Please design the tube that carries one rotor pod of a survey drone out from its body. Measure from the shoulder that the tube's inner end rests on.

- Body socket: 28.05 mm bore, gripping from 0 to 48 mm. An M3 locating screw enters from below at 5 mm.
- Pod: 28 mm bore, from 139.5 mm to a stop at 185 mm. Another M3 screw enters from below at 180 mm.
- Rotor axis: vertical, at 225.5 mm.

The design load is 100 N upward on the rotor axis. Cooling air and the motor's cables run through the inside, and a 15.5 × 8.2 mm plug must pass. The tube is outdoors in rain. We have no supplier for carbon fibre. We need 800 a year.

The two seats fix the outside at 28 mm and the length at 185 mm, so wall and material are what remain to choose.

The worst bending is at the socket mouth: 100 N × 177.5 mm = 17.8 N·m. A 1 mm wall has a section modulus of 553 mm³, which gives 32 MPa. That is far below the yield of 7075-T6, about 500 MPa. Treated as a cantilever from the mouth, the tube lets the rotor rise by about 0.3 mm. The 26 mm bore passes the plug and leaves room for air.

Stock tube is sawn to length and anodised against the weather. Two 3.2 mm holes, each 5 mm from an end, go through the lower wall only. Both are drilled in one jig, because their alignment sets the rotor shaft upright.

The model, in build123d:

```python
"""Arm tube. z runs outward from its inner end, and +x points down."""

from build123d import *

WHEELBASE = 805
TUBE_STOP = -40.5
TUBE_D, TUBE_WALL, TUBE_START = 28, 1, 177
TUBE_L = WHEELBASE / 2 + TUBE_STOP - TUBE_START
PIN_HOLE_D = 3.2
PIN_FROM_END = 5
UP = (Align.CENTER, Align.CENTER, Align.MIN)
CUT = Mode.SUBTRACT


def pins(points, d, start, end, mode=Mode.ADD, plane=Plane.XY):
    """Cylinders at points of a plane, from start to end along its normal."""
    with BuildSketch(plane.offset(start)) as sketch:
        with Locations(*points):
            Circle(d / 2)
    extrude(sketch.sketch, end - start, dir=plane.z_dir, mode=mode)


def holes(points, d, start, end, plane=Plane.XY):
    pins(points, d, start, end, CUT, plane)


def tube(d, bore, length):
    with BuildPart() as part:
        Cylinder(d / 2, length, align=UP)
        Hole(bore / 2)
    return part.part


with BuildPart() as arm:
    add(tube(TUBE_D, TUBE_D - 2 * TUBE_WALL, TUBE_L))
    holes([(0, PIN_FROM_END), (0, TUBE_L - PIN_FROM_END)], PIN_HOLE_D, 0, TUBE_D, Plane.YZ)

result = arm.part
```
